The rear end of our survey drone's fuselage is soft bead foam, and it gets knocked whenever the aircraft is carried or set down. I need a cap to close and protect it. The foam ends in a flat, round face 30 mm across, square to the fuselage axis. In its centre is a hole 4.2 mm across and 11 mm deep, which should centre the cap while it is being fixed. Nothing else attaches here, and no leads or air pass through. The cap carries no flight load, only bumps and scuffs, in dry and dusty conditions with plenty of sun. It stays on for life and should continue the fuselage's round outline without a step. We need 500 a year, one per aircraft.

The cap is a hollow dome with a 30 mm rim that matches the fuselage. It is injection-moulded in PC-ABS, a tough plastic, coloured black against the sun, and glued on over a flat disc.

A knock on foam is best spread over the whole end face, and the dome alone wouldn't do that. Only its 1.8 mm wide rim would bear on the foam, on about 160 of the face's 690 mm², so a hard knock from behind could press the rim in. A 2 mm disc of black ABS, 30 mm across with a 4.2 mm hole, is therefore glued between rim and foam and covers the whole face; the pin still reaches 8 mm into the foam.

The wall is 1.8 mm, and the inner and outer corner radii of 6.2 and 8 mm keep it even round the bend. The dome is 18 mm long, and its sides lean in by nearly 5 degrees toward the closed end, which gives the mould its draft.

A central pin reaches 10 mm past the rim, through the disc, and stops 3 mm short of the hole's floor, so the rim seats first. The pin tapers from 4.3 mm at its root to 3.7 mm at its tip and is about 3.9 mm where it enters the foam. That leaves room for glue. Its root is thicker than the wall, so a slight sink mark may show on the crown.

The model of the cap, in FreeCAD; the disc is a piece of its own, cut from 2 mm sheet:

```python
"""Tail cap; its rim lies on z = 0, where the disc is glued on."""

import math

import FreeCAD as App
import Part
from FreeCAD import Vector

CAP_D, CAP_L, CAP_PIN = 30, 18, (4, 10)


def turned(points):
    """A profile of (radius, z) for revolve; a third number rounds that corner."""
    corners = [Vector(p[0], 0, p[1]) for p in points]
    edges, ends = [], []
    for i, p in enumerate(points):
        corner = corners[i]
        if len(p) > 2:
            to_last = (corners[i - 1] - corner).normalize()
            to_next = (corners[(i + 1) % len(corners)] - corner).normalize()
            half = to_last.getAngle(to_next) / 2
            middle = (to_last + to_next).normalize()
            start = corner + to_last * (p[2] / math.tan(half))
            end = corner + to_next * (p[2] / math.tan(half))
            through = corner + middle * (p[2] / math.sin(half) - p[2])
            ends.append((start, end, Part.Arc(start, through, end).toShape()))
        else:
            ends.append((corner, corner, None))
    for i, (start, end, arc) in enumerate(ends):
        if arc:
            edges.append(arc)
        edges.append(Part.LineSegment(end, ends[(i + 1) % len(ends)][0]).toShape())
    return Part.Face(Part.Wire(edges))


r, wall, (pin_d, pin_l) = CAP_D / 2, 1.8, CAP_PIN
cap = turned([
    (r, 0),
    (r - 1.5, CAP_L, 8),
    (0, CAP_L),
    (0, -pin_l),
    (pin_d / 2 - 0.15, -pin_l),
    (pin_d / 2 + 0.15, CAP_L - wall),
    (r - 1.4 - wall, CAP_L - wall, 6.2),
    (r - wall, 0),
]).revolve(Vector(0, 0, 0), Vector(0, 0, 1), 360)

result = cap
Part.show(result)
```
